The lower front of a robot's base also has to form the floor and back of the recess its laser scanner looks out of. 200 a year. Datum: the floor between the drive wheels, y forward, z up.

The front face lies at y = 252. The recess is open from z = 208 to 260 and goes back to y = 28, where the roof's underside is at z = 260. Side walls stand at x = ±178.5; at z = 105 to 106.5 each has an inward lip, with a 1.5 mm radius inside the bend.

The scanner, Ø76, stands at (0, 195) and rises through the recess floor. A foam bumper sits on the front face at z = 135, with M4 studs at x = -150, 0 and 150 and a 7 mm lead at x = 120. In a collision it pushes back with about 70 N.

Front, recess floor and back wall follow one another in a simple zigzag, so one sheet with two bends makes all three. That saves two long welds where everybody looks. It is 1.5 mm DC01 steel, laser cut, folded, welded between the side walls and powder coated with them.

The sheet is 357 mm wide, to meet both walls. It starts at z = 106.5, on top of their lips, and its two lower corners are cut off by 1.5 mm to clear the radius in the walls' bends.

The scanner passes through an 80 mm hole, with 2 mm all round. The bumper's studs get 5 mm holes, half a millimetre of play each side, and its lead an 8 mm hole. Its 70 N spreads over three studs and a back plate as wide as the face, so the sheet needs no stiffener.

The part in build123d (millimetres):

```python
"""Chin. The lower front, the floor of the lidar slot and its back wall."""

import math
from build123d import *

SHEET = 1.5
CLEAR = {3: 3.4, 4: 4.5, 5: 5.5, 6: 6.6}
HALF = 180
CHIN = 252
SKIRT = 105
SLOT_BACK, SLOT_LOW, SLOT_HIGH = 28, 208, 260
BUMPER_Z = 135
BUMPER_STUDS = (-150, 0, 150)
BUMPER_LEAD = 120
LIDAR_Y = 195
LIDAR_D = 76
CUT = Mode.SUBTRACT


def outline(corners):
    """A face through corners (u, v), or (u, v, radius) where they are rounded."""
    spots, turns, edges = [Vector(c[0], c[1]) for c in corners], [], []
    for k, (p, corner) in enumerate(zip(spots, corners)):
        r = corner[2] if len(corner) > 2 else 0
        a, b = (spots[k - 1] - p).normalized(), (spots[(k + 1) % len(spots)] - p).normalized()
        half = math.radians(a.get_angle(b)) / 2
        turns.append((p + a * r / math.tan(half), p + (a + b).normalized() * (r / math.sin(half) - r), p + b * r / math.tan(half)) if r else (p,))
    for turn, following in zip(turns, turns[1:] + turns[:1]):
        if len(turn) == 3:
            edges.append(Edge.make_three_point_arc(*turn))
        if (turn[-1] - following[0]).length > 1e-6:
            edges.append(Edge.make_line(turn[-1], following[0]))
    face = Face(Wire(edges))
    return face if face.normal_at().Z > 0 else -face


def folded(path, t, r=None):
    """The section of a bent sheet that lies to the left of the path; the inside radius is r, or one thickness."""
    r, spots = r or t, [Vector(*p) for p in path]
    normals = [Vector(a.Y - b.Y, b.X - a.X).normalized() for a, b in zip(spots, spots[1:])]
    near, far = [], []
    for p, a, b in zip(spots, normals[:1] + normals, normals + normals[-1:]):
        q, turn = p + (a + b) * t / (1 + a.dot(b)), a.cross(b).Z
        radii = (0, 0) if abs(turn) < 1e-6 else (r + t, r) if turn > 0 else (r, r + t)
        near.append((p.X, p.Y, radii[0]))
        far.append((q.X, q.Y, radii[1]))
    return outline(near + far[::-1])


def discs(spots, d, plane=Plane.XY):
    return [plane * Pos(*p) * Face(Wire.make_circle(d / 2)) for p in spots]


def level(z):
    return Plane.XY.offset(z)


half, low = HALF - SHEET, SKIRT + SHEET
with BuildPart() as chin:
    extrude(Plane.YZ * folded([(CHIN, low), (CHIN, SLOT_LOW), (SLOT_BACK, SLOT_LOW), (SLOT_BACK, SLOT_HIGH)], SHEET), half, both=True)
    chamfer(chin.edges().filter_by(Axis.Y).group_by(Axis.Z)[0], SHEET)
    extrude(discs([(0, LIDAR_Y)], LIDAR_D + 4, level(SLOT_LOW)), -SHEET, mode=CUT)
    for xs, d in ((BUMPER_STUDS, CLEAR[4] + 0.5), ([BUMPER_LEAD], 8)):
        extrude(discs([(x, BUMPER_Z) for x in xs], d, Plane.XZ.offset(-CHIN)), SHEET, mode=CUT)

result = chin.part
```
